One link of a small robot's track; 18 close a loop around two wheels.

- Datum: the first pin's axis, at the track's centre line.
- Pins: steel, 2 mm x 30 mm. They must stay in by themselves, yet push out by hand tool for repair.
- Pitch under tension: 25 mm. Each run should pull with about 5 N at rest and carry 21 N at stall.
- Wheels: 57 mm across, 8 mm wide, with 93 grooves 1.2 mm wide and 0.8 mm deep; pins run at 31.7 mm radius. A link spans twelve grooves. Neighbouring links fold 46.5 degrees there. The undriven wheel, the idler, has its axle in a slot: it slides 4.5 mm in to close the track and 1.5 mm out to tension it.
- Turning on the spot drags the track sideways off the wheel.
- Smooth floors to carpet, without marking.
- Room: 40 mm of width, but inside the loop a beam's face stands 11.6 mm from the centre line. Screw heads on it come to 7.1 mm, but stay 12.2 mm inside the pins' path.
- 72,000 a year.

Grip, hinge and tension all come from one rubber piece: silicone of 80 Shore A, moulded, with side cores for the hinge bores. It is moulded at 24.6 mm pitch, so the track stretches to 25 mm and tensions itself.

One end is a fork with 1.8 mm bores that grip the pin. The other is a 13.7 mm tongue with a 2.2 mm bore that turns on it. The tongue is the weakest section: 21 N over 3 x 13.7 mm is 0.5 MPa.

The inner face is arched to the wheel's radius. Eight ribs, 0.65 mm high, enter its grooves. Four lugs straddle the wheel with 0.4 mm of play at the foot; their tips splay outward, so they still catch a track dragged 2.6 mm aside. They reach 9.6 mm from the centre line at the foot and 8.8 mm at the tip, clear of the beam. The screw heads on the beam they clear only by height: by 4.2 mm on the straight run and 2 mm at the wheel, so the lugs can't grow much taller.

Two cross cleats with three domed studs each meet the floor. The web between them is 2.6 mm thick.

CAD program (FreeCAD, mm):

```python
"""Track link. x is u, from the fork's pin to the next; z is w, towards the wheel. The fork's pin, the first, lies on the y axis."""

import math
import FreeCAD as App
import Part
from FreeCAD import Vector

WHEEL_D, WHEEL_W = 57, 8
WHEEL_TEETH = 93  # a link that keeps its arch spans twelve of them; a flat link that bends would take 90
LINK_TEETH = 12
LINK_W = 30
PIN_CIRCLE_R = 31.7
TOOTH_ANGLE = 360 / WHEEL_TEETH
FITTED_PITCH = 2 * PIN_CIRCLE_R * math.sin(math.radians(LINK_TEETH * TOOTH_ANGLE / 2))
LINK_PITCH = 24.6  # as moulded in 80 Shore A; stretched to the fitted pitch of 25, each run pulls with about 5 N, which the idler's slot trims
FORK_BORE, TONGUE_BORE, BORE_MOUTH = 1.8, 2.2, 0.4  # the fork grips its pin, the tongue turns on it
KNUCKLE_R, HINGE_GAP = 2.6, 0.2  # a hinge folds 20 degrees back and 70 inward, where the lugs meet; a wheel asks 46.5
FORK_GAP, TONGUE_W = 14, 13.7
SEAT_W = math.sqrt(PIN_CIRCLE_R**2 - (FITTED_PITCH / 2) ** 2)  # from the line of the pins to the wheel's centre
WEB_T, CLEAT_H = 2.6, 3.8  # every link keeps its moulded arch, also on the straight runs
FORK_CLEAT = [(-2.2, -2), (3, -CLEAT_H), (5.6, -CLEAT_H), (7.6, -1.6)]
TONGUE_CLEAT = [(17, -1.6), (18.7, -CLEAT_H), (20.9, -CLEAT_H), (LINK_PITCH - KNUCKLE_R - HINGE_GAP, -3.3)]
STUD_D, STUD_H, STUD_PITCH, STUD_U = 2.1, 0.5, 10, (4.3, 19.8)
LINK_HOLE_D, LINK_HOLE_Y = 3.6, 8
LUG_U, LUG_Y, LUG_TOP = 6.2, 7, 8
LUG_BASE, LUG_TIP, LUG_LEAN = (5.6, 5.2), (2, 2.2), 0.5
LUG_SPLAY = 0.7  # the tips catch a run that a turn on the spot drags 2.6 mm aside
RIBS, RIB_R, RIB_H = 8, 0.5, 0.65

middle, seat_r = FITTED_PITCH / 2, WHEEL_D / 2
stud_r = (STUD_D**2 / 4 + STUD_H**2) / (2 * STUD_H)
end = TONGUE_CLEAT[-1][0]
seat = lambda u: SEAT_W - math.sqrt(seat_r**2 - (u - middle) ** 2)


def polyline(*points):
    return Part.makePolygon([Vector(u, 0, w) for u, w in points])


def arc(*points):
    return Part.Arc(*[Vector(u, 0, w) for u, w in points]).toShape()


def prism(parts, width):
    """Extrude a closed profile in the xz plane, centred on y = 0."""
    edges = [edge for part in parts for edge in part.Edges]
    face = Part.Face(Part.Wire(edges))
    face.translate(Vector(0, -width / 2, 0))
    return face.extrude(Vector(0, width, 0))


def rectangle(u, y, w, size):
    du, dy = size[0] / 2, size[1] / 2
    corners = [(-du, -dy), (du, -dy), (du, dy), (-du, dy), (-du, -dy)]
    return Part.makePolygon([Vector(u + a, y + b, w) for a, b in corners])


knuckle_mid = KNUCKLE_R * math.sqrt(0.5)
link = prism([
    polyline((-KNUCKLE_R, 0), *FORK_CLEAT),
    arc(FORK_CLEAT[-1], (middle, seat(middle) - WEB_T), TONGUE_CLEAT[0]),
    polyline(*TONGUE_CLEAT, (end, seat(end))),
    arc((end, seat(end)), (middle, seat(middle)), (LINK_PITCH - end, seat(LINK_PITCH - end) if False else seat(end))),
    polyline((LINK_PITCH - end, seat(end)), (0, KNUCKLE_R)),
    arc((0, KNUCKLE_R), (-knuckle_mid, knuckle_mid), (-KNUCKLE_R, 0)),
], LINK_W) if False else prism([
    polyline((-KNUCKLE_R, 0), *FORK_CLEAT),
    arc(FORK_CLEAT[-1], (middle, seat(middle) - WEB_T), TONGUE_CLEAT[0]),
    polyline(*TONGUE_CLEAT, (end, seat(end))),
    arc((end, seat(end)), (middle, seat(middle)), (LINK_PITCH - end, seat(end))),
    polyline((LINK_PITCH - end, seat(end)), (0, KNUCKLE_R)),
    arc((0, KNUCKLE_R), (-knuckle_mid, knuckle_mid), (-KNUCKLE_R, 0)),
], LINK_W)
gap_r = KNUCKLE_R + HINGE_GAP
link = link.cut(Part.makeBox(2 * gap_r, FORK_GAP, 3 * CLEAT_H, Vector(-gap_r, -FORK_GAP / 2, -1.5 * CLEAT_H)))
tongue = prism([
    polyline((LINK_PITCH, KNUCKLE_R), (end, seat(end)), TONGUE_CLEAT[-1], (LINK_PITCH, -KNUCKLE_R)),
    arc((LINK_PITCH, -KNUCKLE_R), (LINK_PITCH + KNUCKLE_R, 0), (LINK_PITCH, KNUCKLE_R)),
], TONGUE_W)
link = link.fuse(tongue).removeSplitter()

# Guide lugs, two on each side of the wheel
lugs = []
for along in (-1, 1):
    for across in (-1, 1):
        base = rectangle(middle + along * LUG_U, across * LUG_Y, seat(middle), LUG_BASE)
        tip = rectangle(middle + along * (LUG_U - LUG_LEAN), across * (LUG_Y + LUG_SPLAY), LUG_TOP, LUG_TIP)
        lugs.append(Part.makeLoft([base, tip], True))

# Ribs that mesh with the wheel's teeth, in step from link to link
low, high = seat(middle) - RIB_H + RIB_R, seat(middle) + RIB_H - RIB_R
left, right = middle - RIB_R, middle + RIB_R
rib = prism([
    polyline((right, low), (right, high)),
    arc((right, high), (middle, high + RIB_R), (left, high)),
    polyline((left, high), (left, low)),
    arc((left, low), (middle, low - RIB_R), (right, low)),
], WHEEL_W)
ribs = [
    rib.rotated(Vector(middle, 0, SEAT_W), Vector(0, 1, 0), (i - (RIBS - 1) / 2) * TOOTH_ANGLE)
    for i in range(RIBS)
]

# Domed studs on the cleats
studs = [
    Part.makeSphere(stud_r, Vector(u, y, stud_r - STUD_H - CLEAT_H), Vector(0, 0, 1), -90, -20, 360)
    for u in STUD_U
    for y in (-STUD_PITCH, 0, STUD_PITCH)
]
link = link.multiFuse(lugs + ribs + studs).removeSplitter()

for y in (-LINK_HOLE_Y, LINK_HOLE_Y):
    link = link.cut(Part.makeCylinder(LINK_HOLE_D / 2, LUG_TOP + CLEAT_H, Vector(middle, y, -CLEAT_H)))

# Hinge bores, with mouths that lead the pin in
for u, width, bore in ((0, LINK_W, FORK_BORE), (LINK_PITCH, TONGUE_W, TONGUE_BORE)):
    link = link.cut(Part.makeCylinder(bore / 2, width, Vector(u, -width / 2, 0), Vector(0, 1, 0)))
    mouth_r = bore / 2 + BORE_MOUTH
    for across in (-1, 1):
        link = link.cut(Part.makeCone(mouth_r, 0, mouth_r, Vector(u, across * width / 2, 0), Vector(0, -across, 0)))

result = link
Part.show(result)
```
